Seen from the front, this part is the "bridge" of a toy guitar and should look like metal. It frames and guides three push buttons. Datum: its centre on the circuit board's top, z toward the player, y along the bridge.

- Shell: slot-shaped opening 26.5 × 100.5 mm, wall from z = 12 to 14.
- Shell bosses, 6 mm diameter, end at z = 2 at (0, ±55) and (18, 0). Screws of 2.9 mm come up through the board.
- Long button at the centre: 15.7 × 57.2 mm at z = 3.8, tapering 1 degree a side upwards; top at z = 19.
- Round buttons at y = ±38.5: 11.2 mm at z = 3.8, same taper, top at z = 16.3.
- All have flanges 1.1 mm wider a side below z = 3.8, must stop there on rising, and travel 1.6 mm.
- A rubber mat 1 mm thick, 26 × 112 mm, lies on the board and needs locating and clamping. Its ends have round notches, 8.8 mm across and centred on (0, ±55).
- 500,000 a year.

It must look like metal, guide buttons and clamp a mat, so one ABS moulding sprayed gold does all three. A zinc die casting could include the guides too, but would weigh about six times as much and still need trimming and a finish.

The rim stands 2 mm proud of the shell with a 1.2 mm chamfer, and has about 0.3 mm of room in the opening. Inside it is hollow, with walls just under 2 mm. Guides hang from the roof down to z = 3.8, where their ends catch the buttons' flanges. Their bores taper with the buttons, which keeps 0.25 mm of play over at least 11 mm.

The round buttons stand only 0.3 mm above the rim and sink 1.6 mm, so a dish 1 mm deep round each lets the fingertip follow.

Three ears of 8.6 mm sit on the shell's bosses, and the board's screws hold them there. Two of them locate the mat. The foot ends at z = 0.9, so it squeezes the mat by 0.1 mm.

CAD program (CadQuery, mm):

```python
"""Bridge bezel. The board's top is at z = 22 (DECK) here, so every z is 22 mm more than in the brief."""

import cadquery as cq

WALL = 2
DRAFT = 1
PLAY = 0.25
CLEARANCE = 3.2
BOSS = 6.1
MAT = 1
STROKE = 1.6
DECK, EAR = 22, 8.6
PANEL_BOSS = DECK + WALL
PANEL_FOOT = DECK + MAT - 0.1
BUTTON_CATCH = DECK + MAT + STROKE + 1.2
BEZEL = (26, 100)
BEZEL_TOP = 38
LONG_BUTTON = (15.5, 57)
ROUND_BUTTON = 11
ROUND_BUTTONS = [(0, -38.5), (0, 38.5)]
BRIDGE_SCREWS = [(0, -55), (0, 55), (18, 0)]


def level(z):
    return cq.Workplane("XY", origin=(0, 0, z))


def rect(length, width, radius):
    return cq.Sketch().rect(length, width).vertices().fillet(radius)


def ears(body, spots):
    """Ears that a board's screws draw onto the shell's bosses."""
    top = PANEL_FOOT + WALL
    return (
        body.union(level(DECK).pushPoints(spots).circle(EAR / 2).extrude(top - DECK))
        .cut(level(PANEL_BOSS).pushPoints(spots).circle((BOSS + 0.1) / 2).extrude(top - PANEL_BOSS))
        .cut(level(DECK).pushPoints(spots).circle(CLEARANCE / 2).extrude(PANEL_BOSS - DECK))
    )


roof, bore = BEZEL_TOP - WALL, 2 * PLAY + 0.2

bezel = (
    level(PANEL_FOOT)
    .slot2D(BEZEL[1] + 0.3, BEZEL[0] + 0.3, 90)
    .extrude(BEZEL_TOP - PANEL_FOOT, taper=DRAFT)
    .edges(">Z")
    .chamfer(1.2)
)
bezel = bezel.union(
    level(PANEL_FOOT)
    .pushPoints([(x * 0.8, y * 0.93) for x, y in BRIDGE_SCREWS])
    .rect(7, 7)
    .extrude(WALL)
)
bezel = bezel.cut(
    level(PANEL_FOOT)
    .slot2D(BEZEL[1] - 3.4, BEZEL[0] - 3.4, 90)
    .extrude(roof - PANEL_FOOT, taper=DRAFT)
)

bezel = bezel.union(
    level(roof)
    .placeSketch(rect(LONG_BUTTON[0] + 3.2, LONG_BUTTON[1] + 3.2, 3))
    .extrude(BUTTON_CATCH - roof, taper=DRAFT)
)
bezel = bezel.cut(
    level(BUTTON_CATCH)
    .placeSketch(rect(LONG_BUTTON[0] + bore, LONG_BUTTON[1] + bore, 2.3))
    .extrude(BEZEL_TOP - BUTTON_CATCH, taper=DRAFT)
)

bezel = bezel.union(
    level(roof)
    .pushPoints(ROUND_BUTTONS)
    .circle((ROUND_BUTTON + 3.4) / 2)
    .extrude(BUTTON_CATCH - roof, taper=DRAFT)
)
bezel = bezel.cut(
    level(BUTTON_CATCH)
    .pushPoints(ROUND_BUTTONS)
    .circle((ROUND_BUTTON + bore) / 2)
    .extrude(BEZEL_TOP - BUTTON_CATCH, taper=DRAFT)
)
bezel = bezel.cut(
    level(BEZEL_TOP)
    .pushPoints(ROUND_BUTTONS)
    .circle((ROUND_BUTTON + 3) / 2)
    .extrude(-1, taper=55)
)

result = ears(bezel, BRIDGE_SCREWS)
```
